A patrol robot's camera neck is bolted down through the deck, and this member carries one row of its bolts; a second one, 38 mm behind, carries the other row. It spans the 246 mm between two welded steel rails, each 25 mm deep, and its top must lie flush with theirs, because the deck rests on all of them. The row has two M5 bolts, 15 mm either side of the middle, which can be reached only from above. When the neck's drive pushes with its peak of 50 N m, the row is pulled up or pressed down with 1.3 kN. The yearly need is 100.

Only the bolts' side is open to a tool, so the threads have to be captive. Countersunk M5 rivet nuts in a tube's upper wall do that and stay flush under the deck.

I use the same 25 × 25 × 2.5 mm steel tube as the rails. Tops and undersides then line up on the welding table, and the ends need only a square saw cut at 246 mm.

The load reaches the tube as two forces of about 650 N, each 108 mm from a rail. Taken as freely supported, that is 71 N m at the bolt holes. With the top wall weakened by the countersink, the stress there is about 60 MPa, a quarter of the steel's yield. The welded ends lower it further.

The part in build123d (millimetres):

```python
"""Neck tube."""

from build123d import *

UP = (0, 0, 1)
SIDES = (1, -1)


def spot(x, y, z, way=UP):
    """A place on a face whose normal is way: where a hole starts or a screw's head bears."""
    return Location(Plane((x, y, z), z_dir=way))


def corners(x, y):
    return [(a * x, b * y) for a in SIDES for b in SIDES]


RIVET_NUTS = {4: (6, 9, 11.5), 5: (7, 10, 12.5)}  # countersunk: hole, head, length
TUBE, TUBE_WALL = 25, 2.5
RAIL_X = 135.5
FOOT_BOLTS = corners(15, 19)


def rivet_holes(places, d):
    """For countersunk rivet nuts in a tube's wall."""
    hole, head, _ = RIVET_NUTS[d]
    with Locations(*places):
        CounterSinkHole(hole / 2, head / 2, 2 * TUBE_WALL, 90)


def tube_section(w, h, wall):
    with BuildSketch() as section:
        RectangleRounded(w, h, wall)
        Rectangle(w - 2 * wall, h - 2 * wall, mode=Mode.SUBTRACT)
    return section.sketch


with BuildPart() as tube:
    extrude(Plane.YZ * tube_section(TUBE, TUBE, TUBE_WALL), RAIL_X - TUBE / 2, both=True)
    rivet_holes([spot(x, 0, TUBE / 2) for x, y in FOOT_BOLTS if y > 0], 5)

result = tube.part
```
